Please design the fixed half of the service joint on top of a vacuum valve's body. Heights count from its underside.

From below, a 304 shell, 54 mm outside and 50.8 mm inside, enters 4 mm and is welded. A 47.5 mm poppet must lift out through the middle. The seal is a CF50 copper gasket, 61.65 by 51 by 2 mm, with its lower face at 12.7 mm. It is bitten on a 55.9 mm circle from both sides. Above it lies a plate 61.7 mm across, which must be centred with the gasket.

An aluminium cap 82.55 mm across presses the plate down. Its underside is at 9.9 mm, and a recess in it, 65.5 mm across, reaches up to 17.9 mm. Eight M5 screws on a 74 mm circle come down through it and end level with the datum. Together they pull 34 kN.

The joint holds 1e-10 mbar, is baked at 150 °C and must be easy to leak test.

The joint has to turn 34 kN of screw force into an even bite on copper. I turn the flange from 304, which welds to the shell, then drill, tap and slot it.

The disc is 82.55 mm across and 9.5 mm thick, so each M5 screw has about 9 mm of thread. The holes run right through, which lets the tap run out and the wash drain.

A 65 mm spigot rises to 17.3 mm. It stiffens the disc, and its 61.8 mm bore centres gasket and plate. The knife edge lies 4.45 mm below its rim, safe from knocks. The outer flank is 20°, with a 0.8 mm flat beside the wall for the tool's nose.

Two 3 mm slots through the spigot's wall let helium reach the gasket's edge. The socket below is 54.25 mm across and 4 mm deep. The seal is finish-turned after welding, since welding distorts it. Stress is estimated at 150 MPa with peaks near yield at the slots and holes, to be tested.

The part in build123d (millimetres):

```python
"""Bonnet flange."""

from math import radians, tan
from build123d import *

WALL = 1.6
BREAK = 0.3
KNIFE_TIP, KNIFE_FLOOR, KNIFE_FOOT, CF_FLANK = 0.65, 1.2, 0.3, 20
SHELL_D = 54
SHELL_BORE = SHELL_D - 2 * WALL
BONNET_D = 82.55
FLANGE_T = 9.5
FLANGE_SOCKET, SHELL_SOCKET_D = 4, SHELL_D + 0.25
SCREWS, SCREW_CIRCLE, SCREW_START = 8, 74, 22.5
SCREW_PLACES = [(p.position.X, p.position.Y) for p in PolarLocations(SCREW_CIRCLE / 2, SCREWS, SCREW_START)]
SCREW_D = 5
SPIGOT_D, SPIGOT_TOP = 65, 17.3  # stiffens the flange, and centres gasket and plate
SPIGOT_SLOT_W, SPIGOT_SLOT_DEPTH = 3, 4.8
SEAL_FACE, SEAL_RECESS_D, SEAL_KNIFE_D = 13.5, 61.8, 55.9  # CF50 sealing profile inside the spigot
SEAL_LAND = 0.8  # flat for the tool's nose between flank and wall


def turned(outline, mode=Mode.ADD):
    """Revolves a closed outline of (diameter, z) about Z."""
    revolve(Face(Wire.make_polygon([(d / 2, 0, z) for d, z in outline])), Axis.Z, mode=mode)


def sleeve(bore, d, z0, z1):
    return [(bore, z0), (d, z0), (d, z1), (bore, z1)]


def knife(tip_d, end_d):
    """A CF knife edge as (diameter, depth): its inner foot, its tip and the end of its outer flank."""
    return [(tip_d - 2 * KNIFE_FOOT, KNIFE_FLOOR), (tip_d, KNIFE_TIP), (end_d, KNIFE_TIP + (end_d - tip_d) / 2 * tan(radians(CF_FLANK)))]


FLANGE_KNIFE = [(d, SEAL_FACE - depth) for d, depth in knife(SEAL_KNIFE_D, SEAL_RECESS_D - 2 * SEAL_LAND)]
FLANGE_KNIFE.append((SEAL_RECESS_D, FLANGE_KNIFE[-1][1]))

with BuildPart() as flange:
    turned(sleeve(0, BONNET_D, 0, FLANGE_T))
    chamfer(flange.edges().filter_by(GeomType.CIRCLE), BREAK)
    turned(sleeve(0, SPIGOT_D, FLANGE_T, SPIGOT_TOP))
    with Locations(-Plane.XY):
        CounterBoreHole(SHELL_BORE / 2, SHELL_SOCKET_D / 2, FLANGE_SOCKET)
    turned([(0, SEAL_FACE - KNIFE_FLOOR), *FLANGE_KNIFE, (SEAL_RECESS_D, SPIGOT_TOP), (0, SPIGOT_TOP)], Mode.SUBTRACT)
    chamfer(flange.edges().group_by(Axis.Z)[-1], BREAK)
    with Locations((0, 0, SPIGOT_TOP)), PolarLocations(SPIGOT_D / 2, 2, 90):
        Box(SPIGOT_D - SEAL_RECESS_D + 1, SPIGOT_SLOT_W, 2 * SPIGOT_SLOT_DEPTH, mode=Mode.SUBTRACT)  # leak-test slots, through the wall only
    with Locations(-Plane.XY), Locations(SCREW_PLACES):
        CounterSinkHole(SCREW_D / 2, SCREW_D / 2 + BREAK, counter_sink_angle=90)

result = flange.part
```
